We need 600 of these upright plates a year, one for each side of a tow tractor's front frame. Measure forward from the bulkhead's front face and up from the floor.

- The rear edge meets the bulkhead. A 6 mm steel cowl, flush outside, sits on the top edge at 700 mm.
- A camera arch brings four M12 bolts to the outer face: 30 and 78 mm forward, at 310 and 580 mm. Its cables need a 25 mm hole, 30 mm forward at 500 mm.
- Two M10 screws pass inward to the front skirt, 70 mm forward at 85 and 225 mm. The skirt lies 18 mm inside our outer face; leave 1 to 6 mm for shims.
- A hood lug meets the front edge 98.5 mm forward, at 430 mm.
- Stay 45 mm off the floor.

A rider pulling on the arch puts 250 N·m into one plate, in its own plane. Indoor use.

The bulkhead, cowl and hood lug are steel and stay for good. So it is S235, laser-cut and welded into the frame along its rear and top edges.

The arch's bolts set the thickness. They enter from outside, and the plate itself is tapped M12, so that nobody has to hold nuts behind it. At 15 mm it gives 1.25 diameters of thread, and leaves 3 mm to the skirt for shims. The load is small: the bolts sit 137 mm from the middle of their pattern, so 250 N·m puts 250/(4 × 0.137) = 0.46 kN on each.

The outline is a plain rectangle, 98 mm wide, from 50 to 700 mm above the floor. It reaches forward to the hood lug and up to the cowl. The two skirt holes are 11 mm clearance holes, since their threads are in the skirt. With no bends and all holes square through, the same plate serves left and right.

CAD program (CadQuery, mm):

```python
"""Cowl side.

Drawn flat: x runs to the rear, with the bulkhead's front face at x = 210; y runs up from the floor, and z through the thickness.
The Y and Z in the names below are the tractor's, and lie along x and y here.
"""

import cadquery as cq

CLEARANCE = {3: 3.4, 4: 4.5, 5: 5.5, 6: 6.6, 8: 9, 10: 11, 12: 13.5, 16: 17.5}
FLOOR_GAP = 50
PLATE = 20
LIGHT_PLATE = 15
BAY_Y = 230
WALL_Y = BAY_Y - PLATE
LOOM_HOLE = 25
SKIRT_SCREW_Y, SKIRT_SCREW_Z = 140, (85, 225)  # the skirt comes off to change the tyre, and to draw the drive out forward
COWL_Y = 112
COWL_KNEE = 700
POST_Y = 180
FOOT_BOLTS, FOOT_LOOM = [(y, z) for y in (132, POST_Y) for z in (310, 580)], (POST_Y, 500)

SKIRT_SIDE_HOLES = [(SKIRT_SCREW_Y, z) for z in SKIRT_SCREW_Z]


def make_cowl_side():
    return (
        cq.Workplane("XY")
        .moveTo(COWL_Y, FLOOR_GAP)
        .rect(WALL_Y - COWL_Y, COWL_KNEE - FLOOR_GAP, centered=False)
        .extrude(LIGHT_PLATE)
        .faces(">Z")
        .workplane(origin=(0, 0, 0))
        .tag("face")
        .pushPoints(FOOT_BOLTS)
        .hole(12)
        .workplaneFromTagged("face")
        .pushPoints([FOOT_LOOM])
        .hole(LOOM_HOLE)
        .workplaneFromTagged("face")
        .pushPoints(SKIRT_SIDE_HOLES)
        .hole(CLEARANCE[10])
    )


result = make_cowl_side()
```
